This lid closes the rear of a robot's hull against hosed water, and comes off for service. Sizes are from the rear axle (x forward) and the centre line (y).

It lies on foam, 0.8 thick when clamped, from x = -75 to the front deck's edge at 525, over the full width of 300. M4 threads lie under it at y = ±146, x = -45, 65, 175, 300, 340, 420 and 505, and at y = ±60, x = -66 and 519. Round each of these screws a steel ring, 6 across and 0.8 thick, sits in the foam and takes the clamp.

It carries:
- two M10 aerials at (-50, ±122)
- two 16 mm controls at (62, -100) and (62, -60)
- a radio with M3 holes at x = 193 and 263, y = ±50
- the radio's hood, held by 2.9 mm screws from below at x = 190 and 291, y = ±66
- a grommet at (282, 0), for a 22 mm hole in 2 mm sheet
- two posts for the tracks' rollers at (320, ±146), with feet 54 long and 8 wide, each held by the M4 screws at x = 300 and 340

We build 60 a year.

The lid has to press evenly on soft foam and carry light equipment, so a flat plate is enough. The roller posts stand right over the hull's sides, where the plate only passes their load down to the steel rings round their screws, not to the foam. I laser-cut it from 6061, break its edges and paint it.

The grommet sets the thickness at 2. That is stiff enough here because the screws along the sides are never more than 125 apart.

The front edge stops 0.3 short of the deck, so the lid drops in without rubbing. The M4 holes are 4.5, which lets all 18 find their threads in a welded hull. Aerials and controls get close holes of 10.2 and 16.2, since their seals are narrow.

The radio's four holes are 4.2, for clinch nuts. Its screws then go in from above, and nobody has to hold a nut inside the hull. The hood's holes are 3.4, clear of its screws.

The part in CadQuery (millimetres):

```python
"""Rear lid."""

import cadquery as cq

CLEAR = {2: 2.4, 2.5: 2.9, 3: 3.4, 4: 4.5, 5: 5.5, 6: 6.6, 8: 9}
CLINCH_HOLE = 4.2
HULL_HALF = 150
SIDE_T = 8
BELLY_T = 3
TAIL_X = -75
NOSE_X = 712
BAR = 12
BAR_HOLES = (-60, 60)
SEAM_X = 525
LID_T = 2
RIM_BARS = (TAIL_X + BELLY_T + BAR / 2, NOSE_X - BELLY_T - BAR / 2)
SEAM_ROWS = (SEAM_X - BAR / 2, SEAM_X + BAR / 2)
RIM_Y = HULL_HALF - SIDE_T / 2
POST_X = 320
POST_SCREW_SPAN = 40
LID_EDGE_X = (-45, 65, 175, 420, 505)
POST_SCREW_X = (POST_X - POST_SCREW_SPAN / 2, POST_X + POST_SCREW_SPAN / 2)
LID_SCREWS = [(x, s * RIM_Y) for x in LID_EDGE_X for s in (-1, 1)] + [(x, y) for x in (RIM_BARS[0], SEAM_ROWS[0]) for y in BAR_HOLES]
POST_SCREWS = [(x, s * RIM_Y) for s in (-1, 1) for x in POST_SCREW_X]
WHIPS, WHIP_HOLE = [(-50, -122), (-50, 122)], 10.2
PANEL_HOLE = 16.2
LID_BUTTONS = {"Stop button": (62, -100), "Main switch": (62, -60)}  # low between the tracks, which guard them
HOOD = {"screws": [(x, y) for x in (190, 291) for y in (-66, 66)], "lead_hole": (282, 0), "lead_d": 22}
UNITS = {"Radio": ((228, 0), (80, 110, 22))}


def unit_screws(name):
    (x, y), (length, width, _) = UNITS[name]
    return [(x + a * (length / 2 - 5), y + b * (width / 2 - 5)) for a in (-1, 1) for b in (-1, 1)]


def make_rear_lid():
    return (
        cq.Workplane("XY", origin=(TAIL_X, -HULL_HALF, 0))
        .box(SEAM_X - 0.3 - TAIL_X, 2 * HULL_HALF, LID_T, centered=False)
        .edges("|Z and <X")
        .fillet(2)
        .faces(">Z")
        .workplane(origin=(0, 0, LID_T))
        .pushPoints(LID_SCREWS + POST_SCREWS)
        .hole(CLEAR[4])
        .pushPoints(WHIPS)
        .hole(WHIP_HOLE)
        .pushPoints(list(LID_BUTTONS.values()))
        .hole(PANEL_HOLE)
        .pushPoints(HOOD["screws"])
        .hole(CLEAR[3])
        .pushPoints([HOOD["lead_hole"]])
        .hole(HOOD["lead_d"])
        .pushPoints(unit_screws("Radio"))
        .hole(CLINCH_HOLE)
    )


result = make_rear_lid()
```
